A robot's base joint turns ±170° at up to 225°/s. Its cables rise through the middle, inside a standing pipe that also keeps the gear grease in. Heights count upward from the reducer's lower face.

- Reducer: 66 mm H7 bore from 0 to 43; four M4 threads on an 82 mm circle, at 45°, and an O-ring groove 69 to 74.4 mm across, all in the lower face. The pipe goes in from below.
- Room under that face: 98 mm across.
- Turning parts leave 63 mm across from 43 to 82, and 62 mm from 113 to 124.
- A 60 × 80 × 8 shaft seal with dust lip turns round the pipe from 105 to 113. It is lowered on from above, unseen.
- The pipe must end above the turret's rim at 124.
- Cables need 45 mm clear.
- 800 a year.

The pipe is a seal track first and a cable duct second, so I turn it from C45 tube, which can be hardened locally.

A 92 × 4 mm flange covers the O-ring and takes the four screws from below. A 6 mm long pilot, 0.01 mm under the 66 mm bore, centres it. Above that the body is 61 mm across, which leaves 1 mm all round inside the turning 63 mm bore.

From 100 mm up the diameter drops to 60 mm. Only this length is hardened. It is ground in one holding with the pilot, so that the track runs true to the joint.

The top ends at 129 mm, 5 mm above the rim, so that drips on the deck stay out of the bore. Its last 5.5 mm taper to 56 mm and open the seal's lip as the turret comes down.

The 52 mm bore leaves 4 mm of wall under the seal.

CAD program (CadQuery, mm):

```python
"""Cable pipe. Its z counts from the floor under the robot; the reducer's lower face, the brief's zero, lies at z = 212."""

import cadquery as cq

LEAD_IN = 0.5
PUSH_FIT = 0.01  # comes off a ground journal or pilot that goes in by hand (g6)
CLEAR = {3: 3.4, 4: 4.5, 5: 5.5, 6: 6.6, 8: 9, 10: 11, 12: 13.5, 16: 18}

J1_SEAT = 212
J1_SEAL = (60, 80, 8)
PIPE_BORE, PIPE_PILOT, PIPE_FLANGE, PIPE_SCREWS, PIPE_TOP = 52, 66, (92, 4), (82, 4, 45), 341
PIPE_D = 61
PIPE_TRACK = 312
PIPE_CONE = (2, 5.5)
PIPE_FOOT = J1_SEAT - PIPE_FLANGE[1]

flange_r = PIPE_FLANGE[0] / 2
pilot_r = (PIPE_PILOT - PUSH_FIT) / 2
pipe_r = PIPE_D / 2
track_r = J1_SEAL[0] / 2
bore_r = PIPE_BORE / 2

# (radius, z), with a lead-in on each free end and mouth
profile = [
    (flange_r - LEAD_IN, PIPE_FOOT),
    (flange_r, PIPE_FOOT + LEAD_IN),
    (flange_r, J1_SEAT),
    (pilot_r, J1_SEAT),
    (pilot_r, J1_SEAT + 6),
    (pipe_r, J1_SEAT + 6),
    (pipe_r, PIPE_TRACK),
    (track_r, PIPE_TRACK),
    (track_r, PIPE_TOP - PIPE_CONE[1]),
    (track_r - PIPE_CONE[0], PIPE_TOP),
    (bore_r + LEAD_IN, PIPE_TOP),
    (bore_r, PIPE_TOP - LEAD_IN),
    (bore_r, PIPE_FOOT + LEAD_IN),
    (bore_r + LEAD_IN, PIPE_FOOT),
]
pipe = cq.Workplane("XZ").polyline(profile).close().revolve(360, (0, 0, 0), (0, 1, 0))

# screw holes
circle, count, first = PIPE_SCREWS
screw_holes = (
    cq.Workplane("XY", origin=(0, 0, PIPE_FOOT))
    .polarArray(circle / 2, first, 360, count)
    .circle(CLEAR[4] / 2)
    .extrude(PIPE_FLANGE[1] + 1)
)

result = pipe.cut(screw_holes)
```
